Please design the holder for a micrometer head that adjusts the height of a coating die. There are two in each machine, so 120 a year.

It sits on the flat front of a housing 33 mm wide. Measure from the housing's lower edge, at its middle. The micrometer's axis is square to that face, 23 mm up. Its stem is 8 mm across and 8 mm long, and its spindle reaches through into the housing. There it pushes a lever, which moves in a slot 8.2 mm wide, from 15 to 50 mm up.

The lever pushes back with 17 N in normal use. If the die is caught while it is being raised, this grows to 87 N. Both forces try to pull the holder off the housing. The stem must not creep, or the setting is lost, but a worn micrometer has to come out. A hood leaves 10.5 mm in front of the housing. Solvent vapour is present.

The micrometer's stem has to sit square and firm, so the holder is a plain block, 20 x 33 x 8 mm, with a reamed 8 mm hole over the stem's full length. It is milled from 303 and passivated. The 8 mm depth stays 2.5 mm behind the hood.

An M3 set screw from the top clamps the stem. The block stands 6 mm above the hole, which is the length of that screw. Loosening it frees the micrometer.

Two M3 screws hold the block, 6 mm up and 5 mm to each side, below the lever's slot. At 87 N the block tries to tip about its lower edge, and the screws together hold 87 x 23 / 6 = 330 N. The bending moment at their level is 87 x 17 = 1,480 N·mm. Even if only the 7 mm of width outside the sunk heads counted, that would be 1,480 / 75 = 20 MPa.

The model, in build123d:

```python
"""Micrometer mount. The origin is the middle of the lower edge of its front; the housing's face lies at y = 8, with its lower edge at z = 0."""

from collections import namedtuple
from build123d import *

RIGHT = (1, 0, 0)
BACK = (0, 1, 0)
UP = (0, 0, 1)
DOWN = (0, 0, -1)
HEAD_X = -112  # the die's centre line, in the machine's coordinates
EDGE = 0.5
CARRIAGE_Z = 481
TRIM_DX = 143.5
MICROMETER_Z = 504
STEM_D = 8
MOUNT_Y, MOUNT, MOUNT_SCREW_DX, MOUNT_SCREW_Z = -22, (20, 8, 33), 5, 487
TRIM_Y = MOUNT_Y + MOUNT[1]
GRUB_M = 3
REAM_STOCK = 0.2
REAM_RUN_OUT = 0.6
PIN_LEAD_IN = 0.3
CLEARANCE = {2.5: 2.9, 3: 3.4, 4: 4.5, 5: 5.5, 6: 6.6, 8: 9}
COUNTERBORE = {2.5: 5, 3: 6.5, 4: 8, 5: 9.5, 6: 11, 8: 15}
CAP = "Cap screw"
SUNK = "Countersunk screw"
Bolts = namedtuple("Bolts", "kind m length way grip seats")


def grid(xs, ys, zs):
    xs, ys, zs = (v if isinstance(v, (list, tuple)) else [v] for v in (xs, ys, zs))
    return [(x, y, z) for x in xs for y in ys for z in zs]


def pair(middle, offset):
    return [middle - offset, middle + offset]


def ahead(point, way, distance):
    return tuple(p + w * distance for p, w in zip(point, way))


TRIM_X = pair(HEAD_X, TRIM_DX)
MOUNT_BOLTS = Bolts(CAP, 3, 10, BACK, 4.5, [p for x in TRIM_X for p in grid(pair(x, MOUNT_SCREW_DX), TRIM_Y - 4.5, MOUNT_SCREW_Z)])
CUT = Mode.SUBTRACT
STANDING = (Align.CENTER, Align.CENTER, Align.MIN)


def facing(point, way=UP, x_dir=None):
    """The place at point whose z runs along way."""
    return Plane(origin=point, z_dir=way, x_dir=x_dir or (BACK if abs(way[0]) > 0.001 and abs(way[1]) < 0.001 else RIGHT if abs(way[0]) < 0.001 else UP)).location


def local(points, origin):
    return [ahead(p, origin, -1) for p in points]


def span(size):
    return size if isinstance(size, (tuple, list)) else (-size / 2, size / 2)


def block(x, y, z, mode=Mode.ADD):
    """A box; each size is a pair of limits, or a length about the origin."""
    limits = [sorted(span(v)) for v in (x, y, z)]
    with Locations(tuple(a for a, _ in limits)):
        Box(*(b - a for a, b in limits), align=Align.MIN, mode=mode)


def rounds(points, way, d, length, mode=Mode.ADD):
    with Locations(*[facing(p, way) for p in points]):
        Cylinder(d / 2, length, align=STANDING, mode=mode)


def drill(points, way, d, depth):
    rounds(points, way, d, depth, CUT)


def lead_in(points, way, d, size):
    with Locations(*[facing(p, way) for p in points]):
        Cone(d / 2 + size, d / 2, size, align=STANDING, mode=CUT)


def ream(points, way, d, depth):
    """Holes of H7 with a lead-in; the drill goes a little deeper than the reamer."""
    drill(points, way, d, depth)
    drill(points, way, d - REAM_STOCK, depth + REAM_RUN_OUT)
    lead_in(points, way, d, PIN_LEAD_IN if d < 10 else EDGE)


def clear_for(bolts, origin, counterbore=0):
    seats = local(bolts.seats, origin)
    drill(seats, bolts.way, CLEARANCE[bolts.m], bolts.grip)
    if counterbore:
        drill([ahead(p, bolts.way, -counterbore) for p in seats], bolts.way, COUNTERBORE[bolts.m], counterbore)
    if bolts.kind == SUNK:
        with Locations(*[facing(p, bolts.way) for p in seats]):
            Cone(1.12 * bolts.m, bolts.m / 2, 0.62 * bolts.m, align=STANDING, mode=CUT)


wide, thick, high = MOUNT
with BuildPart() as mount:
    block(wide, (0, thick), (0, high))
    ream([(0, 0, MICROMETER_Z - CARRIAGE_Z)], BACK, STEM_D, thick)
    drill([(0, thick / 2, high)], DOWN, GRUB_M, high + CARRIAGE_Z - MICROMETER_Z)  # set screw on the stem
    clear_for(MOUNT_BOLTS, (TRIM_X[0], MOUNT_Y, CARRIAGE_Z), thick - MOUNT_BOLTS.grip)

result = mount.part
```
